Three motor leads lie on top of each arm of a quadcopter, and in a crash they get cut. Cover them.

The leads are 1.7 mm thick, side by side at 1.8 mm pitch, with their tops 2.2 mm above the arm. The arm is flat, 5 mm thick and at least 10.4 mm wide, and must not be drilled. Between the sleeve at the motor and the frame's middle plate, 59 mm of it is free; the leads enter at one end and leave at the other. Propeller blades sweep nearly 18 mm above the arm.

The cover has to stay on when the aircraft is dropped, which means 100 g on its own mass, and it must come off when an arm is changed. Dry weather, dust, stones. There are four arms to an aircraft, so 12,000 a year.

A light, tough channel is enough, and 12,000 a year pays for a mould. I use PC-ABS with a 1.1 mm wall. It is 51 mm long, which leaves 8 mm of the free arm for the leads to turn at the ends.

Outside it is 8.6 mm wide, inside the arm's edges, and 4.8 mm high. Inside, it is over 6 mm wide up to the leads' tops, for a bundle of 2 x 1.8 + 1.7 = 5.3 mm. Above that it steps in to a 6.6 mm roof, and the step stiffens the sides. The flanks below the step lean 2 degrees so that it leaves the mould. Both ends are open.

As the arm must not be drilled, adhesive tape holds the two rims. They offer only 2 x 1.1 x 51 = 112 mm², but the cover weighs about 1 g, so the drop pulls with about 1 N. It can be peeled off for a new arm.

The part in FreeCAD (millimetres):

```python
"""Wire cover."""

import math
import FreeCAD as App
import Part
from FreeCAD import Vector

COVER_L, COVER_W, COVER_TOP_W, COVER_H, COVER_STEP, COVER_WALL = 51, 8.6, 6.6, 4.8, 3.3, 1.1


def whole(half):
    """Both halves of an outline that is symmetric about x = 0."""
    return half + [(-x, y) for x, y in half[::-1]]


def outline(corners):
    """A face in the YZ plane from corners (x, y)."""
    points = [Vector(0, x, y) for x, y in corners]
    return Part.Face(Part.makePolygon(points + points[:1]))


def centred_box(length, width, height, centre):
    return Part.makeBox(length, width, height, centre - Vector(length, width, height) / 2)


lean = math.tan(math.radians(2))
flank = lambda wall: whole([(COVER_TOP_W / 2 - wall - 0.1, COVER_H - wall), (COVER_TOP_W / 2 - wall, COVER_STEP - wall + 0.3),
                            (COVER_W / 2 - wall - COVER_STEP * lean, COVER_STEP - wall), (COVER_W / 2 - wall, 0)])

part = outline(flank(0)).extrude(Vector(-COVER_L, 0, 0))
part = part.cut(outline(flank(COVER_WALL)).extrude(Vector(-COVER_L, 0, 0)))
for x in (2.4, COVER_L / 2 - 2.4, COVER_L - 2.4):
    part = part.cut(centred_box(1.4, 2.8, 2 * COVER_WALL + 0.2, Vector(-x, 0, COVER_H)))
part = part.cut(centred_box(1.4, 2.8, 0.6, Vector(-COVER_L / 2 - 2.4, 0, COVER_H)))
part = part.cut(centred_box(0.4, COVER_W, 0.4, Vector(-COVER_L / 2, 0, COVER_H)))

result = part.removeSplitter()
Part.show(result)
```
